The circuit card of an optical module lies loose on four ledges and needs a gentle, lasting push onto them from the lid. Between the card's back and a flat seat on the lid, 7 mm long and 7.8 mm wide, the gap is 1.15 mm with a nominal card and 1.05 mm with the thickest. A laser chip on the card's other face, within 1 mm of the seat's centre lengthwise, also sheds 0.06 W through the card here, and the card's ground must stay isolated from the lid. Case temperature is up to 70 °C, and the need is 200,000 a year.

A metal spring could push, but it would carry little heat and would join the card's ground to the lid. A soft pad of ceramic-filled silicone pushes, conducts heat and insulates at once.

I make it 1.5 mm thick. In the 1.15 mm gap it is squeezed by 0.35 mm, or 23%, and with the thickest card by 0.45 mm, or 30%. So it always presses, and it is never crushed.

It fills the 7 x 7.8 mm seat, which places it right behind the lasers. At 6 W/(m K) the full area has a resistance of only 3.5 K/W, so the pad adds next to nothing at 0.06 W; the card itself is the larger barrier.

The outline is a plain rectangle with 0.5 mm corners, cut from sheet with a steel-rule die. The pad clings to the card by its own tack while the lid is closed.

The model, in CadQuery:

```python
"""Card pad."""

import cadquery as cq

CARD_PAD = (7, 7.8, 1.5, 0.5)


def make_cut_sheet(length, width, thickness, radius):
    return (
        cq.Workplane("XY")
        .rect(length, width)
        .extrude(thickness)
        .edges("|Z")
        .fillet(radius)
    )


result = make_cut_sheet(*CARD_PAD)
```
